The floor plate of a caged eight-rotor camera drone carries, from its centre with the nose toward -y, M3 posts at (±55.4, ±43.9), (±92, ±9), (±29.6, 70.5), (±13, -83) and (±18, -43), hot boards on 30.5 mm M3 squares at (±49, 0) and a 54 mm wide battery tunnel between them. It takes 8 x 2.5 mm wall tabs at (±70.3, ±23.4) and (±31.4, ±62.3) and 20 x 8 mm sockets at (±37, ±46.7), all square to the 45-degree line from the nearest rotor, and nose cheeks with 2.5 x 6 mm tabs at (±10.75, -101) and M3 screws at (±10.75, -92). Rotor rings hang below on M3 screws, through spacers 5 mm across, at the first posts, (±90.8, ±21.4) and (±32.9, ±79.3), where a spanner hardly reaches above the plate, each lifting 19 N; 178 mm propellers blow past about (±124, ±112.5), and 40 plates a year are needed for dry weather.

The neighbours fix the holes; the outline, the thickness and the openings are mine. Everything lies in one plane, so I cut it by laser from 2.5 mm 6061-T6 sheet, drill the screw holes and anodise it black.

Four scallops of 92.5 mm radius about the rotor axes keep the plate out of the 89 mm blade circles. They leave 4.5 mm from the ring screws' centres to the edge. Eight of those screws get 4.25 mm holes for self-clinching nuts, so they tighten from below with the bay shut. Makers of such nuts ask for about 4.8 mm to the edge, so the pressing must be tried first. They also ask for a hole of 4.25 to 4.33 mm, as the nut's shank may measure 4.22 mm: a 4.2 mm hole would be 0.02 mm too tight, so I draw 4.25 mm, to be held within +0.08 and -0 after anodising.

The rings' 5 mm spacers, chamfered to 4.7 mm at their ends, would bear on a rim barely 0.2 mm wide round these eight holes, or 3.2 mm². A screw drawn up to 1 kN would press it at about 320 MPa, past the sheet's yield of about 275 MPa, so the rim would dent and the screw slacken. I therefore ask the spacers' designer to make these eight 7 mm across, with length, bore and chamfers unchanged, which brings the pressure down to about 50 MPa. They stay 1 mm inside the plate's edge. The four spacers at the posts bear round 3.2 mm holes and can stay 5 mm across.

Tab slots are 8.8 x 2.9 mm: 0.4 mm of play at each end matches the top deck, which must take eight wall tabs together. A 20 mm hole under each board stack lets in cooling air, which dry-weather use allows. Two 36 x 40 mm windows under the tunnel, where nothing is fastened, save about 19 g.

The model, in CadQuery:

```python
"""Bottom deck."""

import cadquery as cq
from math import cos, sin, radians, sqrt

THIN = 2.5
M3_CLEAR = 3.2
TAB = 8
TAB_PLAY = 0.4
CLINCH_HOLE = 4.25                  # self-clinching nut M3; +0.08/-0 after anodising
ROTOR_X, ROTOR_Y = 124, 112.5       # rotor axes from the centre
RING_R = 97
HUB_BLEND = 8
EAR_ANGLE = 25
EAR_D = 9
DECK_X, DECK_Y, DECK_BLEND = 97, 85, 3
NOSE_X, NOSE_Y = 16, 107
NOSE_POST, SIDE_POST = (13, -83), (92, 9)
TAIL_POST, STOP_POST = (29.6, 70.5), (18, -43)      # these hold the battery tunnel
WALL_AT = 101                       # from a rotor's axis to the middle of its wall
WALL_TABS = (-25, 30)
CHEEK_TAB_Y, CHEEK_TAB = -101, 6
CHEEK_SCREW_Y = -92
PILOT_W = 19
STACK_X, STACK_HOLES = 49, 30.5     # standard 30.5 mm board stacks
VENT_D, FLOOR_WINDOW, FLOOR_WINDOW_YS = 20, (36, 40), (-8, 46)
SOCKET_AT, SOCKET = (108, 15), (20, 8)              # MR60 motor sockets on the walls, from the rotor's axis
SOCKET_PLAY = 1
SIDES = (1, -1)                                     # left, right
CORNERS = [(1, -1), (-1, -1), (1, 1), (-1, 1)]      # front left, front right, rear left, rear right


def polar(r, angle):
    return r * cos(radians(angle)), r * sin(radians(angle))


def inboard(sx, sy):
    """Direction of a corner's inboard spoke, in degrees."""
    return {(1, -1): 135, (-1, -1): 45, (1, 1): 225, (-1, 1): 315}[sx, sy]


def from_rotor(sx, sy, along, across=0):
    """A place along a corner's inboard spoke, and across it toward nose or tail."""
    return sx * (ROTOR_X - (along + across) / sqrt(2)), sy * (ROTOR_Y - (along - across) / sqrt(2))


def on_rim(sx, sy, angle):
    """A place on a corner's rim, so many degrees from the inboard spoke; the right side mirrors the left."""
    x, y = polar(RING_R, inboard(1, sy) + angle)
    return sx * (ROTOR_X + x), sy * ROTOR_Y + y


def pair(x, y):
    return [(x, y), (-x, y)]


def square(x, y, pitch):
    return [(x + i * pitch / 2, y + j * pitch / 2) for i in SIDES for j in SIDES]


def both_halves(half):
    return half + [(-x, y) for x, y in reversed(half)]


EARS = [on_rim(sx, sy, a) for sx, sy in CORNERS for a in (-EAR_ANGLE, EAR_ANGLE)]
ROOTS = [on_rim(sx, sy, 0) for sx, sy in CORNERS]
STANDING_POSTS = [(sx * SIDE_POST[0], sy * SIDE_POST[1]) for sx, sy in CORNERS] + pair(*TAIL_POST)
HANGING_POSTS = pair(*NOSE_POST) + pair(*STOP_POST)
STACK_SCREWS = square(STACK_X, 0, STACK_HOLES) + square(-STACK_X, 0, STACK_HOLES)
CHEEK_X = (PILOT_W + THIN) / 2


def deck_plate():
    """What both decks share: outline, post holes, slots for the tabs, and the motor sockets' openings."""
    scallop = RING_R - EAR_D / 2
    nose_roots = cq.selectors.BoxSelector(
        (-NOSE_X - 1, -DECK_Y - 1, -1), (NOSE_X + 1, -DECK_Y + 1, THIN + 1), boundingbox=True
    )
    plate = (
        cq.Workplane("XY")
        .polyline(both_halves([(NOSE_X, -NOSE_Y), (NOSE_X, -DECK_Y), (DECK_X, -DECK_Y), (DECK_X, DECK_Y)]))
        .close()
        .extrude(THIN)
        .pushPoints([from_rotor(sx, sy, 0) for sx, sy in CORNERS])
        .circle(scallop)
        .cutBlind(THIN)
        .edges(cq.selectors.StringSyntaxSelector("|Z") - nose_roots)
        .fillet(DECK_BLEND)
        .edges(nose_roots)
        .fillet(HUB_BLEND)
        .pushPoints(ROOTS + STANDING_POSTS + HANGING_POSTS)
        .circle(M3_CLEAR / 2)
        .cutBlind(THIN)
        .pushPoints(pair(CHEEK_X, CHEEK_TAB_Y))
        .rect(THIN + TAB_PLAY, CHEEK_TAB + TAB_PLAY)
        .cutBlind(THIN)
    )
    tab_slot = cq.Workplane("XY").rect(TAB + 2 * TAB_PLAY, THIN + TAB_PLAY).extrude(THIN)
    socket = cq.Workplane("XY").slot2D(SOCKET[0] + SOCKET_PLAY, SOCKET[1] + SOCKET_PLAY).extrude(THIN)
    for sx, sy in CORNERS:
        angle = inboard(sx, sy) + 90
        for across in WALL_TABS:
            x, y = from_rotor(sx, sy, WALL_AT, across)
            plate = plate.cut(tab_slot.rotate((0, 0, 0), (0, 0, 1), angle).translate((x, y, 0)))
        x, y = from_rotor(sx, sy, *SOCKET_AT)
        plate = plate.cut(socket.rotate((0, 0, 0), (0, 0, 1), angle).translate((x, y, 0)))
    return plate


deck = (
    deck_plate()
    .pushPoints(STACK_SCREWS + pair(CHEEK_X, CHEEK_SCREW_Y))
    .circle(M3_CLEAR / 2)
    .cutBlind(THIN)
    .pushPoints(EARS)
    .circle(CLINCH_HOLE / 2)
    .cutBlind(THIN)
    .pushPoints(pair(STACK_X, 0))       # air to the boards
    .circle(VENT_D / 2)
    .cutBlind(THIN)
)
window = cq.Workplane("XY").rect(*FLOOR_WINDOW).extrude(THIN).edges("|Z").fillet(HUB_BLEND)
for y in FLOOR_WINDOW_YS:
    deck = deck.cut(window.translate((0, y, 0)))

result = deck
```
